The thumb of a toy hand swings 105° on this pin. From the outer face of the near bracket, two brackets, each 3 mm thick with a 3.92 mm hole, span 15.6 mm inwards, and the thumb's root, 9 mm wide with a 4.2 mm bore, turns between them under a 15 N cord. On the other side of the datum, a 3 mm arm with a 4.8 mm bore turns with the thumb, from 9.7 to 12.7 mm outside the bracket, and a rubber band pulls it with about 5 N. A child presses the pin in by hand from the arm's side, and a rubber collar, 1.5 mm thick with a 3 mm bore, secures its far end. Pressing it home must not bind the thumb. We need 30,000 a year.

The danger is the push: a pin driven until its head stops would clamp the outer arm against nothing but the thumb itself. So the pin has two diameters. It is 4.6 mm thick for 13 mm under the head, then 4 mm. The shoulder between them stops on the near bracket and leaves the head 0.3 mm clear of the arm.

The 4 mm length grips both brackets' holes by 0.08 mm, while the root turns on it. Beyond the far bracket, a 3 mm groove takes the collar with 0.4 mm of play, and the tip tapers to 2.6 mm to start both pin and collar.

The band's 5 N, 11.2 mm outside the bracket, bends the 4 mm section with about 9 MPa. Acetal bears that easily and runs well on wood. Moulding forms head, shoulder and groove in one shot, in a tool split along the axis so that the groove comes free.

The part in FreeCAD (millimetres):

```python
"""Thumb pin. The underside of its head is at z = 0 and its tip points to -Z; the near bracket's outer face lies at z = -13."""

import math

import FreeCAD as App
import Part
from FreeCAD import Vector

BOARD = 3  # the sheets are sorted to within 0.1, and the laser cuts to within 0.1
PIN_D = 4
PIN_HEAD_D, PIN_HEAD, PIN_RIM = 7, 1.5, 0.8
JOURNAL_D = 4.6
PIN_GROOVE_D, PIN_TIP, PIN_TIP_D, PIN_LAND = 3, 1.3, 2.6, 0.3
COLLAR = 1.5
END_PLAY = 0.4
SIDE_PLAY = 0.3  # on each side of the thumb's root, and between the arm and the head
CHEEK_Y = 2 * BOARD + SIDE_PLAY
STACK = 2 * CHEEK_Y + BOARD
THUMB_HORN_Y = 19
THUMB_STACK = STACK / 2 + THUMB_HORN_Y + BOARD / 2 + SIDE_PLAY
stack = THUMB_STACK
journal = THUMB_STACK - STACK

r, groove_r, head_r = PIN_D / 2, PIN_GROOVE_D / 2, PIN_HEAD_D / 2
flange = -stack - COLLAR - END_PLAY
tip = flange - PIN_TIP
points = [(0, PIN_HEAD), (0, tip), (PIN_TIP_D / 2, tip), (r, flange - PIN_LAND), (r, flange), (groove_r, flange), (groove_r, -stack),
          (r, -stack), (r, -journal), (JOURNAL_D / 2, -journal), (JOURNAL_D / 2, 0), (head_r, 0), (head_r, PIN_RIM)]
outline = Part.makePolygon([Vector(x, 0, z) for x, z in points])

# the head's dome is centred on the pin's axis
dome = PIN_HEAD - PIN_RIM
dome_r = (head_r**2 + dome**2) / (2 * dome)
half = math.asin(head_r / dome_r) / 2
middle = Vector(dome_r * math.sin(half), 0, PIN_HEAD - dome_r * (1 - math.cos(half)))
arc = Part.Arc(Vector(head_r, 0, PIN_RIM), middle, Vector(0, 0, PIN_HEAD)).toShape()

profile = Part.Face(Part.Wire(outline.Edges + [arc]))
result = profile.revolve(Vector(0, 0, 0), Vector(0, 0, 1), 360)
Part.show(result)
```
